Two bevel gears of a robot's wrist turn freely on this fixed spindle, and one of them carries the tool. Datum: the crossing with the pitch shaft, z along the spindle, positive away from the tool.

- The pitch shaft's boss is 14 mm across. It has a 9.00 mm cross bore and a flat at z = +5.3 to stop on. The spindle must not turn or slide in it.
- Each gear hub runs on two bearings, bore 6 mm, inner ring 8.2 mm outside, between 22.4 and 33.4 mm from the datum. A 1 mm shim pack, 8 mm outside, lies inside them.
- An M4 screw at each end keeps the hub on, without loading the bearings endways.
- The tool's 1.1 kg acts at z = −44.2. Expect knocks.
- Build: 500 a year.

Everything must go on from the ends, so the spindle steps down outward from a single collar. The collar is 11.5 mm across and stops on the flat at z = 5.3. Next to it, a ground seat of 9.02 mm fills the 9.00 mm bore with 0.02 mm of interference, which holds without a pin. The tool end is 8 mm or less, so it passes through the bore freely before the press begins.

A grinding wheel can't cut a sharp corner between the seat and the collar. The radius it leaves, some 0.2 mm, would catch the bore's edge and could hold the collar that far off the flat. So the seat has an undercut against the collar, 0.8 mm wide and 0.15 mm deep (8.72 mm across), like those at the journals.

Shoulders at ±21.4 mm take the shims. The journals are ground to 5.99 mm and end at ±33.42 mm, 0.02 mm past the bearings, so the M4 screws seat on the spindle.

The weakest section is the 5.69 mm undercut at the tool-side shoulder: 10.8 × 22.8 / 18.1 = 14 MPa from the payload. A knock of ten times that still stays below the yield of 303 stainless. It is turned, ground and passivated.

CAD program (build123d, mm):

```python
"""Roll spindle."""

import math
from collections import namedtuple
from build123d import *

PITCH = {2: 0.4, 3: 0.5, 4: 0.7, 5: 0.8}
LEAD_IN = 0.3
Bearing = namedtuple("Bearing", "name bore outside width ring flange_d flange_t")  # ring: the inner ring's outside
SMALL = Bearing("flanged ball bearing F686ZZ, 6 x 13 x 5", 6, 13, 5, 8.2, 15, 1.1)
SLIP = 0.01
UNDERCUT, UNDERCUT_W = 0.15, 0.8  # room for the grinding wheel at a shoulder
HUB_FRONT = 23.5
HUB_FLOOR = 32.3
CROSS_HALF, SHIM_T, SHIM_D = HUB_FRONT - SMALL.flange_t, 1, 8  # packs of shims set the gears' mesh and end float
CENTRE_D = 14
CENTRE_FLAT = 5.3
END_TAP = 7
SPINDLE_D, SPINDLE_PRESS, SPINDLE_COLLAR_D, SPINDLE_COLLAR_END = 9, 0.02, 11.5, 19
END_FLOAT = 0.02  # an end screw seats on its shaft, this far beyond the last ring, so that its force doesn't pass through the balls
SPINDLE_END = HUB_FLOOR + SMALL.flange_t + END_FLOAT


def turned(profile):
    """A round piece about z from its half section: (r, z), or (r, z, chamfer) at a corner that is broken."""
    with BuildPart() as piece:
        with BuildSketch(Plane.XZ):
            Polygon(*broken(profile), align=None)
        revolve(axis=Axis.Z)
    return piece.part


def broken(profile):
    points = []
    for before, (r, z, *cut), after in zip([profile[-1], *profile], profile, [*profile[1:], profile[0]]):
        if not cut:
            points.append((r, z))
        for other in (before, after) if cut else ():
            share = cut[0] / math.dist((r, z), other[:2])
            points.append((r + (other[0] - r) * share, z + (other[1] - z) * share))
    return points


def tapped_end(d, depth):
    """The room of a blind tapped hole that goes down from z = 0: its mouth, the thread, the drill's run-on and point."""
    core, drilled = (d - PITCH[d]) / 2, depth + 3 * PITCH[d]
    return turned([(0, 0), (d / 2, 0), (d / 2, -depth), (core, -depth), (core, -drilled), (0, -drilled - core * math.tan(math.radians(31)))])


def both_ends(z0, z1):
    return Location((0, 0, z1)), Location((0, 0, z0), (180, 0, 0))


def whole(halves):
    return [(r, -z, *cut) for r, z, *cut in halves[1][::-1]] + halves[0]


def journal(d, shoulder, end):
    neck = d / 2 - UNDERCUT
    return [(neck, shoulder), (neck, shoulder + UNDERCUT_W), (d / 2, shoulder + UNDERCUT_W), (d / 2, end, LEAD_IN), (0, end)]


def cross_arm(body, end):
    """One of the four arms of the wrist's cross: from its body, a shoulder for the shims and the journal."""
    shoulder = CROSS_HALF - SHIM_T
    return [*body, (SHIM_D / 2, body[-1][1]), (SHIM_D / 2, shoulder), *journal(SMALL.bore - SLIP, shoulder, end)]


SPINDLE_SEAT_R = (SPINDLE_D + SPINDLE_PRESS) / 2
SEAT_NECK_R, SEAT_START = SPINDLE_SEAT_R - UNDERCUT, UNDERCUT_W - CENTRE_FLAT  # the undercut lets the collar stop on the flat
SPINDLE = (cross_arm([(SPINDLE_COLLAR_D / 2, SPINDLE_COLLAR_END, LEAD_IN)], SPINDLE_END),
           cross_arm([(SPINDLE_COLLAR_D / 2, -CENTRE_FLAT, 0.2), (SEAT_NECK_R, -CENTRE_FLAT), (SEAT_NECK_R, SEAT_START),
                      (SPINDLE_SEAT_R, SEAT_START), (SPINDLE_SEAT_R, CENTRE_D / 2, LEAD_IN)], SPINDLE_END))
halves = SPINDLE
tap = 4
depth = END_TAP

with BuildPart() as shaft:
    add(turned(whole(halves)))
    with Locations(*both_ends(-halves[1][-1][1], halves[0][-1][1])):
        add(tapped_end(tap, depth), mode=Mode.SUBTRACT)

result = shaft.part
```
